The connector panel on the back of a robot base is removed now and then for service. Its joint must keep out dust, splashed water and the machine oil that lies around the base.

Taking the panel's centre as datum, with x across and y up:
- Panel: flat steel, 4 mm thick, 142 wide by 168 high, corner radius 5 mm.
- Base opening behind it: 114 wide by 142 high, corner radius 6 mm.
- Six M4 screws: x = ±64; y = −77, 0 and +77. They go in with thread locker, and their threaded holes run through the base's 8 mm wall.
- Space between panel and base once tightened: 1.0 mm.
- The faces are machined or flat sheet, without a groove.
- Temperature: 5 to 40 °C outside, warmer within.
- 400 bases a year, one seal each.

Oil decides the material: nitrile rubber resists it well, where silicone would swell. With no groove for a cord, a flat frame is the natural form.

It has the panel's outline and the base's opening, so the band is 14 mm wide at the sides and 13 mm at top and bottom. The side screws fall midway across their band. Each screw passes through a steel ring in an 8 mm hole, which has at least (14 − 8) / 2 = 3 mm of rubber toward the opening and toward the outer edge, so no screw cuts the sealing path across the rubber. The threads open into the base, so the thread locker must seal them, afresh each time the panel is refitted.

The sheet is soft closed-cell nitrile sponge, 1.5 mm thick, and closes to 1.0 mm, a squeeze of one third. The screws stand 77 mm apart along the sides but 128 mm apart along the top and bottom, and midway there a solid sheet 1.2 mm thick would be all but loose: nitrile of 60 Shore A (modulus about 3.6 MPa) needs at least 0.6 MPa for its squeeze of one sixth, or 2 × 13 × 0.6 = 15.6 N/mm on both edges together, under which even the whole panel would bow 5 × 15.6 × 128⁴ / (384 × 210,000 × 896) = 0.29 mm, more than the 0.2 mm of squeeze. The sponge needs only about 0.1 MPa, or 2.6 N/mm, and the whole panel then bows 0.05 mm of the 0.5 mm squeeze. Even if the panel's openings left only the 13 mm strip over one edge to carry its 1.3 N/mm, that would bow 5 × 1.3 × 128⁴ / (384 × 210,000 × 69) = 0.31 mm, and 0.19 mm of squeeze would remain. Sponge is too soft to stop the panel at its gap, so the rings do: six bought steel shim rings, 4 × 8 × 1.0 mm, one round each screw. One steel-rule die cuts the whole frame.

CAD program (CadQuery, mm):

```python
"""Panel gasket, flat on z = 0; the panel's centre lies at x = 0, y = 93."""

import cadquery as cq

GASKET_SHEET = 1.5  # closed-cell nitrile sponge as cut; it closes to 1.0
STOP_RING = 8  # across the steel rings round the screws, 1.0 thick, which stop the panel at its gap
PANEL_HALF = 71
PANEL_LOW = 9
PANEL_HIGH = 177
WINDOW_HALF, WINDOW_LOW, WINDOW_HIGH = 57, 22, 164
PANEL_SCREWS = [(k * 64, z) for z in (16, 93, 170) for k in (1, -1)]


def oblong(u0, u1, v0, v1, r):
    """A sheet-thick plate from (u0, v0) to (u1, v1) with rounded corners."""
    return (
        cq.Workplane("XY")
        .center((u0 + u1) / 2, (v0 + v1) / 2)
        .rect(u1 - u0, v1 - v0)
        .extrude(GASKET_SHEET)
        .edges("|Z")
        .fillet(r)
    )


panel = oblong(-PANEL_HALF, PANEL_HALF, PANEL_LOW, PANEL_HIGH, 5)
window = oblong(-WINDOW_HALF, WINDOW_HALF, WINDOW_LOW, WINDOW_HIGH, 6)

# holes for the stop rings
rings = cq.Workplane("XY").pushPoints(PANEL_SCREWS).circle(STOP_RING / 2).extrude(GASKET_SHEET)

result = panel.cut(window).cut(rings)
```
